Wanted: an end piece for a helicopter's landing runners, two to a runner, 96 a year. It closes the tube, lets the runner slide over grass without digging in, and keeps the thin tube off the ground.

- The runner is an aluminium tube, 30 mm outside and 29 mm inside. Datum: the tube's end, on its axis.
- The ground lies 18 mm below the axis.
- Going in from the end, the first clamp on the tube begins 70 mm away.
- Load: up to 490 N upward when the aircraft lands on one end of one runner, with some sliding.
- It must stay on when dragged backward, and must not scratch a van's floor.
- Sun, dust, and 0 to 40 °C.
- One shape for front and rear, left and right.

Nylon slides well, takes knocks and spares the van's floor. Sintering PA12 powder gives plug, runner and shoe in one piece without a mould, which suits 96 a year.

A hollow plug, 28.85 mm across and 20 mm long, is bonded into the tube. A 30 mm disc, 2 mm thick, covers the tube's cut edge.

Ahead of the tube a web 16 mm wide sweeps up from the ground on a 48 mm radius. It rises 30 mm over its 31 mm length, so it rides over tufts. An opening in the web saves material.

Below the tube a shoe runs 42 mm back, 28 mm short of the first clamp. It fills the 3 mm between tube and ground, so that the load reaches the tube from below instead of levering on the plug. With the runner flat, 490 N puts about 0.9 MPa on the shoe. Landing on one end tilts the runner, and the load gathers at the tube's end or on the web. At worst it acts on the web's nose, 31 mm ahead of the tube: that is 15 N m, which bends the plug's root at about 10 MPa. Halfway along the strip below the web's opening, which is 30 mm long, 16 mm wide, 5.5 mm thick and held at both ends, it bends the strip at about 23 MPa. Sintered PA12 bears over 40. The piece is the same on both sides of its middle plane, so one shape fits all four ends.

On the rear pieces the shoe's inner end faces forward. Cut off square, it would be a step, 3 mm high in the middle and 5 mm at the sides, and would dig into the grass. So the shoe ends in a ramp, coned round the tube at 22°: within the last 10 mm its underside rises by 2 mm in the middle and 4 mm at the sides, and only an edge about 1 mm thick is left under the tube.

The model, in CadQuery:

```python
"""Skid tip. Its plug points to -x from the tube's end; a shoe lies under the tube."""

import cadquery as cq

SKID_D = 30
TUBE_WALL = 0.5
SKID_Z = 18
TIP_L, TIP_W, TIP_PLUG, TIP_SHOE, TIP_RAMP = 31, 16, 20, 42, 10  # the ramp is the shoe's last stretch


def spun(profile):
    """Revolves a closed profile of (diameter, distance towards -x) about the x axis."""
    return (
        cq.Workplane("XY")
        .polyline([(-z, d / 2) for d, z in profile])
        .close()
        .revolve(360, (0, 0, 0), (1, 0, 0))
    )


r, plug = SKID_D / 2, SKID_D - 2 * TUBE_WALL - 0.15

window = (
    cq.Workplane("XZ")
    .polyline([(3.5, r - 5), (3.5, -11), (15, -3), (TIP_L - 6, r - 5)])
    .close()
    .extrude(TIP_W / 2, both=True)
    .edges("|Y")
    .edges("<X or >X")
    .fillet(1.5)
    .edges(cq.selectors.NearestToPointSelector((15, 0, -3)))
    .fillet(10)
)

tip = (
    cq.Workplane("XZ")
    .moveTo(TIP_L, r - 3)
    .lineTo(TIP_L, r - 0.5)
    .lineTo(0, r - 0.5)
    .lineTo(0, -6)
    .lineTo(-TIP_SHOE, -9)
    .lineTo(-TIP_SHOE, -SKID_Z)
    .lineTo(0, -SKID_Z)
    .radiusArc((TIP_L, r - 3), -48)
    .close()
    .extrude(TIP_W / 2, both=True)
    .cut(window)
)
tip = tip.cut(cq.Workplane("YZ").circle((SKID_D + 0.2) / 2).extrude(-TIP_SHOE))
tip = tip.union(cq.Workplane("YZ").circle(SKID_D / 2).extrude(2))
tip = tip.union(spun([(22, 0), (plug, 0), (plug, TIP_PLUG - 1), (plug - 2, TIP_PLUG), (24, TIP_PLUG)]))
# The ramp: a cone from just outside the shoe's lower corners to 1 mm off the tube
tip = tip.cut(spun([(SKID_D + 2, TIP_SHOE), (SKID_D + 10, TIP_SHOE - TIP_RAMP), (SKID_D + 10, TIP_SHOE)]))

result = tip
```
